This cover closes a wrist-worn housing in which one air hose branches to five fingers. Left and right housings are mirror images and must share it. From the middle of the housing's rim (z 0, y toward the fingers), the outline is 78 × 50 mm with bowed sides, and the wall is 1.8 mm thick. Inside, a distributor 60 × 8 mm at y −3 reaches up to z −0.1 and must not lift. At x ±25 run 7 mm tubes with axes at z −7.5, lying in half-round seats of 7.0 mm at y −9 and 6.6 mm at y −19. Their 4 mm bores are pushed over spigots of the distributor, 4.6 mm thick with a 5.1 mm barb at y −10. They may be pulled with 20 N. Screws 2.2 × 8 mm come from below at (±14, −13) through pillars that end at z −8, under whose heads lie 1.5 mm. The lid may not rise above z 2, as the handle of a hand valve passes about 0.5 mm over its front edge. 40,000 a year.

Everything inside is kept symmetrical about x = 0, so one tool covers both hands.

The lid is a 2.0 mm ABS plate. A tongue 1.1 mm thick and 1.5 mm deep drops inside the wall with 0.2 mm of play and locates it. The plate itself closes 0.1 mm above the distributor and traps it, so that part needs no screws.

Four ribs reach down to z −7.4 with half-eyes that match the seats below. Closing the lid therefore completes the grip on both tubes.

Two posts 8 mm long meet the pillars. An 8 mm screw loses 1.5 mm under its head and bites 6.5 mm into a 1.8 mm pilot hole, about three diameters. The screws enter from below, so no heads show on the visible face. It is flat up to its rounded edge.

Sink marks set the thickness of the plate. An ABS plate hides only about 70% of its own thickness, and the ribs are 1.4 mm thick at their roots. At 2.0 mm the plate hides 1.4 mm, enough for the ribs. A recess 0.5 mm deep inside a raised rim would leave 1.5 mm, which hides only 1.05 mm. The posts are 4.4 mm thick at their roots, twice the screw's diameter, and 4.2 mm at their tips, which keeps their walls to 1.4 mm too; 5.0 mm posts would have walls of 1.7 mm. The plate can't grow thicker, as the valve handle passes above it and the distributor lies 0.1 mm below.

The model, in CadQuery:

```python
"""Manifold lid."""

import math
import cadquery as cq

DRAFT, SMALL_DRAFT = 1, 0.6
MANIFOLD_W, MANIFOLD_L, MANIFOLD_H, MANIFOLD_R = 78, 50, 19, 4
MANIFOLD_SIDE_BOW = 3
MANIFOLD_FRONT_BOW = 4
MANIFOLD_WALL = 1.8
LID_T = 2  # hides the sink marks of ribs and post walls up to 1.4 mm thick
TUB_H = MANIFOLD_H - LID_T
INLETS = (-25, 25)
PORT_H = 9.5
MANIFOLD_SCREWS = ((-14, -13), (14, -13))
PILLAR_H = 9
JAW, JAW_EYES = (11, 1.4), ((-9, 7), (-19, 6.6))  # y and bore: the first eye shuts on the tube behind its barb, the second pinches it at the wall
SMALL_PILOT_D = 1.8
LEAD_IN = 0.4


def manifold_outline(inset=0):
    x, y, back = MANIFOLD_W / 2, MANIFOLD_L / 2, MANIFOLD_FRONT_BOW / 2
    corner_x, corner_y = x - MANIFOLD_SIDE_BOW, y - MANIFOLD_FRONT_BOW
    wire = (
        cq.Workplane("XY")
        .moveTo(corner_x, -y)
        .threePointArc((x, -back), (corner_x, corner_y))
        .threePointArc((0, y), (-corner_x, corner_y))
        .threePointArc((-x, -back), (-corner_x, -y))
        .close()
        .val()
    )
    wire = wire.fillet2D(MANIFOLD_R, wire.Vertices())
    outline = cq.Workplane("XY", obj=wire).toPending()
    return outline.offset2D(-inset) if inset else outline


def jaws(root, tube):
    """Ribs of the base or the lid, from the height of their root to that of the tubes: they grip the hose and the thumb tube against a pull."""
    reach = math.copysign(abs(tube - root) - 0.1, tube - root)
    ribs = (
        cq.Workplane("XY", origin=(0, 0, root))
        .pushPoints([(x, y) for x in INLETS for y, _ in JAW_EYES])
        .rect(*JAW)
        .extrude(reach, taper=SMALL_DRAFT)
    )
    for y, eye in JAW_EYES:
        ribs = ribs.cut(
            cq.Workplane("XZ", origin=(0, y, tube))
            .pushPoints([(x, 0) for x in INLETS])
            .circle(eye / 2)
            .extrude(JAW[1], both=True)
        )
    return ribs


def pilot(mouth, depth, diameter):
    """The cored hole for a thread-forming screw, with its lead-in; it reaches up from its mouth."""
    tip = diameter / 2 - depth * math.tan(math.radians(SMALL_DRAFT))
    core = cq.Solid.makeCone(diameter / 2, tip, depth, cq.Vector(*mouth))
    lead_in = cq.Solid.makeCone(diameter / 2 + LEAD_IN, diameter / 2 - 0.1, LEAD_IN + 0.1, cq.Vector(*mouth))
    return cq.Workplane("XY", obj=core).union(cq.Workplane("XY", obj=lead_in))


lid = manifold_outline().extrude(LID_T, taper=DRAFT).faces(">Z").edges().fillet(0.6)

rim = manifold_outline(MANIFOLD_WALL + 0.2).extrude(-1.5).cut(manifold_outline(MANIFOLD_WALL + 1.3).extrude(-1.5))
lid = lid.union(rim)

for x, y in MANIFOLD_SCREWS:
    mouth = (x, y, PILLAR_H - TUB_H)
    post = cq.Solid.makeCone(2.1, 2.2, TUB_H - PILLAR_H, cq.Vector(*mouth))  # slim, so that its wall leaves no sink mark
    lid = lid.union(cq.Workplane("XY", obj=post)).cut(pilot(mouth, TUB_H - PILLAR_H, SMALL_PILOT_D))

lid = lid.union(jaws(0, PORT_H - TUB_H))

result = lid
```
